One pipe on a cryopump's end plate has to serve three things: roughing, nitrogen purge and a vacuum gauge. Heights are from the plate's inner face. The plate is 16 mm thick, with a 19.35 mm hole for the pipe.

At 75 mm a roughing branch, 18 mm outside and 12 mm bore, is welded to the side. At 36 mm a gauge boss, 15.5 mm outside and 8.8 mm bore, is welded on, a quarter turn clockwise from the branch seen from outside. Both are saddled to fit a 19.05 mm pipe.

The purge valve sits on the end at 114 mm. Its union nut is M18 × 1.5 and grips 12 mm. Its O-ring seals on the end face between diameters 9 and 13 mm. Nitrogen goes on from there through a 4 mm tube that runs down the pipe's axis and is brazed in near the top. Roughing gas flows outside that tube and shouldn't be throttled before the branch. High vacuum inside; 500 a year.

The purge valve's seal decides the shape. It needs a flat face from 9 to 13 mm in diameter, which an open pipe wouldn't have. So I turn the piece from 19.05 mm bar in 304 and drill it from below, leaving the last 10 mm solid but for a 4.1 mm hole. That hole holds the purge tube with a braze gap of 0.05 mm a side.

The bore is 16 mm from below up to 85 mm, just past the branch's hole. A bore of 12.7 mm would leave 114 mm² round the 4 mm tube for roughing gas, against 113 mm² in the branch's 12 mm bore. But a ring drags more on the gas than a round bore of the same area: in laminar flow, at the same pressure drop per millimetre, it would pass only 36% as much, and throttle the gas before the branch. With 16 mm the ring passes 14% more than the branch. The wall is 1.5 mm there, still enough to weld two saddles to. Above 85 mm the bore is 12.7 mm, because the thread's root is only 16.2 mm across.

Cross holes of 12 mm at 75 mm and 8.8 mm at 36 mm match the branch and the gauge boss. The top 15 mm is turned to 18 mm, of which 12 mm is threaded M18 × 1.5. A 1 mm chamfer starts the nut and leaves a 16 mm end face, wider than the O-ring.

The model, in build123d:

```python
"""Standpipe."""

from build123d import *

VESSEL_H = 420
EDGE_BREAK = 0.4  # chamfer on the turned edges that a hand meets
END_T = 16
END_Z = VESSEL_H - END_T
PIPE_D = 19.05
PIPE_BORE = 12.7
STAND_L = 114
UNION_THREAD = 18
UNION_L = 12
STAND_TOP = 10
STAND_BORE, STAND_BORE_L = 16, 85  # wide to just past the branch, for roughing gas round the purge tube
PURGE_D = 4
BRANCH_Z = 479
BRANCH_BORE = 12
GAUGE_Z = 440
BOSS_BORE = 8.8
BRAZE_GAP = 0.1
UP = (Align.CENTER, Align.CENTER, Align.MIN)
CUT = Mode.SUBTRACT
X = Vector(1, 0, 0)
Y = Vector(0, 1, 0)


def facing(origin, z_dir, x_dir=None):
    return Plane(origin, x_dir=x_dir, z_dir=z_dir).location


def turned(*profile, broken=()):
    """A body of revolution about z, from (diameter, z) corners, of which the broken ones are chamfered."""
    with BuildPart() as body:
        with BuildSketch(Plane.XZ) as section:
            Polygon(*[(d / 2, z) for d, z in profile], align=None)
            for d, z in broken:
                chamfer(section.vertices().sort_by_distance((d / 2, z, 0))[0], EDGE_BREAK)
        revolve(axis=Axis.Z)
    return body.part


neck, roof, socket = STAND_L - UNION_L - 3, STAND_L - STAND_TOP, PURGE_D + BRAZE_GAP
with BuildPart() as pipe:
    add(turned((STAND_BORE, 0), (PIPE_D, 0), (PIPE_D, neck), (UNION_THREAD, neck), (UNION_THREAD, STAND_L - 1), (UNION_THREAD - 2, STAND_L),
               (socket, STAND_L), (socket, roof), (PIPE_BORE, roof), (PIPE_BORE, STAND_BORE_L), (STAND_BORE, STAND_BORE_L)))
    with Locations(facing((0, 0, BRANCH_Z - END_Z), -X)):
        Cylinder(BRANCH_BORE / 2, PIPE_D, align=UP, mode=CUT)
    with Locations(facing((0, 0, GAUGE_Z - END_Z), Y)):
        Cylinder(BOSS_BORE / 2, PIPE_D, align=UP, mode=CUT)

result = pipe.part
```
